Water that settles in a jet pod's header tank is let out by a spring valve, and this piece joins the valve to the tank. The tank is a lying 6061 aluminium tube, 101.6 mm across with a 1.6 mm wall; below its outer bottom, a drip tray's floor lies from 10.2 to 11.7 mm down and is sealed by a grommet of 19 mm bore, and the belly pan's underside is 58.8 mm down. The valve has a 10 mm long M12x1.5 thread, stands 45 mm from its seat, must seat below the tray and must reach at least 5 mm out of the pan to be pushed by hand; twelve a year.

Everything hangs on one length. The valve must reach 58.8 + 5 mm down and is 45 mm long, so its seat has to lie at least 18.8 mm below the tank. I make the boss 25 mm long: 1.6 mm fills the tank's wall and 23.4 mm stands below. The spout then comes 9.6 mm out of the pan, and the seat is well under the tray.

The upper end is flush with the inside of the tank's bottom, so no rim holds water back.

It is 6061 like the tank, to be welded to it. Bar of 19.05 mm fits the grommet as bought, so sawing and one through hole are enough before it is welded. The M12 thread leaves 3.5 mm of wall, and is cut after welding so that heat cannot distort it. A parallel thread does not hold fuel back by itself: the valve seals on the boss's lower end, which is below the drip tray, so that end is faced smooth and square to the thread in the same setting.

CAD program (FreeCAD, mm):

```python
"""Drain boss."""

import FreeCAD as App
import Part
from FreeCAD import Vector

DRAIN_BOSS = (19.05, 25)


def make_drain_boss():
    """Flush with the inside of the header tank's bottom, where water gathers.
    Drawn upside down: the origin is in the lower end, on which the valve seats, and z points down."""
    base = Vector(0, 0, -DRAIN_BOSS[1])
    boss = Part.makeCylinder(DRAIN_BOSS[0] / 2, DRAIN_BOSS[1], base)
    hole = Part.makeCylinder(12 / 2, DRAIN_BOSS[1], base)
    return boss.cut(hole)


result = make_drain_boss()
Part.show(result)
```
